Two hold-down bars on a film-splicing table need a common pivot. This block stands on the table, behind the film, and carries one bar at each end.

Take the table's top and the knife line across its middle as datums. The pivot axis is 12 mm above the top and 50 mm behind the film's edge; the backplate is 45 mm further back. The bars are 20 mm wide, with their inner faces 60 mm either side of the knife line. Each turns on a bought shoulder screw: 8 mm shoulder, 20.2 mm long, then 9.8 mm of M6 thread. The bars must swing freely by hand through 15°, without wobbling sideways.

The load is small, 9 N for each bar. The table is of 4 mm stainless sheet, and the block stays on it for good. It gets wiped with solvent. The yearly need is 12.

All the accuracy is in the length and the two threads, so the block is sawn from 20 mm square bar, milled square to length at both ends and tapped there. It is 304, like the table: it can be welded on directly and needs no coating against solvent.

- **Length:** 119.8 mm. Each end is 59.9 mm from the knife line, and the screw's shoulder stops against it. The 20.2 mm shoulder then leaves a 20 mm bar 0.1 mm of play on each side, so tightening the screw cannot clamp the bar.
- **Section:** 20 x 20 mm. With the axis at 12 mm there are 5 mm of metal above the M6 hole and 9 mm below it, clear of the weld along the foot. The front face is 40 mm behind the film's edge.
- **Threads:** 15 mm deep for 9.8 mm of screw, so the shoulder seats before the screw reaches the bottom.

The model, in build123d:

```python
"""Splice pivot block.

x is counted from the knife line, z from the table's top, and y from the machine's door faces: the film's edge is at y = 370.
"""

from build123d import *

SHOULDER_L = 20.2
SPLICE_BAR_X = 70
SPLICE_PIVOT = (420, 12)
X, Y, Z = Vector(1, 0, 0), Vector(0, 1, 0), Vector(0, 0, 1)
CUT = Mode.SUBTRACT


def rect(u0, u1, v0, v1, radius=0):
    with BuildSketch(mode=Mode.PRIVATE) as sketch:
        with Locations(((u0 + u1) / 2, (v0 + v1) / 2)):
            if radius:
                RectangleRounded(abs(u1 - u0), abs(v1 - v0), radius)
            else:
                Rectangle(abs(u1 - u0), abs(v1 - v0))
    return sketch.sketch


def discs(spots, d):
    with BuildSketch(mode=Mode.PRIVATE) as sketch:
        with Locations(*spots):
            Circle(d / 2)
    return sketch.sketch


def across(axis):
    return Plane.YZ if axis == X else Plane.XZ if axis == Y else Plane.XY


def prism(axis, sketch, start, end, mode=Mode.ADD):
    """Extrudes a sketch along an axis."""
    extrude(sketch.moved(Pos(axis * min(start, end)) * across(axis).location), abs(end - start), dir=axis, mode=mode)


def block(x0, x1, y0, y1, z0, z1, mode=Mode.ADD):
    prism(Z, rect(x0, x1, y0, y1), z0, z1, mode)


def holes(axis, spots, d, start, end):
    prism(axis, discs(spots, d), start, end, CUT)


(y, z), end = SPLICE_PIVOT, SPLICE_BAR_X - SHOULDER_L / 2
with BuildPart() as pivot:
    block(-end, end, y - 10, y + 10, 0, 20)
    for s in (-1, 1):
        holes(X, [SPLICE_PIVOT], 6, s * end, s * (end - 15))

result = pivot.part
```
